- Holds the adjusting needle of an air cushion in an aluminium cap and keeps it from being unscrewed or blown out.
- Datum: the cap's top face, depths downward. Nothing may stand above it.
- Cap: 9 mm recess to depth 5.7, then room for 8 mm across to depth 11.3. Only 1 mm of cap wall stands beside the recess.
- Needle: M4 x 0.5 thread, with a 6.9 mm collar below it. Shut, the collar's top is at depth 13.5 and the needle's end at 6; it must rise 3 mm and stop.
- A 2 mm hexagon key reaches the needle from above.
- 25 bar under a 7 mm O-ring pushes up with 96 N.
- Must come out for service.
- 3,000 a year.

With 1 mm of cap wall beside it, a pressed sleeve would stretch the cap. I screw this one in by an M8 x 0.5 thread with thread locker, and its 8.85 mm head lands on the recess's flat floor with play all round. Free-cutting brass suits the two fine threads and runs well against a needle that is turned by hand.

The sleeve is 10.5 mm long, so its lower end stops the collar after 3 mm. The head is 5.7 mm, flush with the cap. A 1.1 mm neck gives the M8 thread a run-out under the head.

The M4 thread fills the lower 5.8 mm. Above it a 6.8 mm well lets the key in, and its wall has 24 serrations, 7.4 mm across, for the driving tool. A slot would have cut the thin rim. At the serrations 0.7 mm of wall is left, enough for the 1 N m that seats it.

The part in CadQuery (millimetres):

```python
"""Needle sleeve. Its rim is z = 0."""

import math
import cadquery as cq

M4_FINE = (4, 0.5, 3.5, 4.4)
M8_FINE = (8, 0.5, 7.5, 8.2)
LEAD = 0.3  # chamfer at the M8 thread's lower end
SLEEVE_RIM_D, SLEEVE_MOUTH_D = 8.85, 8
SLEEVE_L, SLEEVE_HEAD_L, SLEEVE_NECK_D, SLEEVE_NECK_L = 10.5, 5.7, 7.3, 1.1  # screwed in by its serration until its head seats
WELL_D, WELL_L, SERRATION_D, SERRATION_L, SERRATIONS = 6.8, 4.7, 7.4, 4.3, 24


def half_section(*corners):
    """The half section of a round shape about Z, from its (diameter, z) corners."""
    return cq.Workplane("XZ").polyline([(d / 2, z) for d, z in corners]).close()


def serration():
    """The corners of the sleeve's serrated well."""
    return [(d / 2 * math.cos(math.pi * k / SERRATIONS), d / 2 * math.sin(math.pi * k / SERRATIONS)) for k, d in enumerate((SERRATION_D, WELL_D - LEAD / 3) * SERRATIONS)]


d, neck_to = M8_FINE[0], SLEEVE_HEAD_L + SLEEVE_NECK_L
sleeve = half_section((SLEEVE_MOUTH_D, 0), (SLEEVE_RIM_D, 0), (SLEEVE_RIM_D, -SLEEVE_HEAD_L), (SLEEVE_NECK_D, -SLEEVE_HEAD_L), (SLEEVE_NECK_D, -neck_to),
                      (d, -neck_to), (d, LEAD - SLEEVE_L), (d - 2 * LEAD, -SLEEVE_L),
                      (M4_FINE[3], -SLEEVE_L), (M4_FINE[0], (M4_FINE[3] - M4_FINE[0]) / 2 - SLEEVE_L), (M4_FINE[0], -WELL_L), (WELL_D, -WELL_L), (WELL_D, (WELL_D - SLEEVE_MOUTH_D) / 2)).revolve(360, (0, 0, 0), (0, 1, 0))
sleeve = sleeve.cut(cq.Workplane("XY").polyline(serration()).close().extrude(-SERRATION_L))

result = sleeve
```
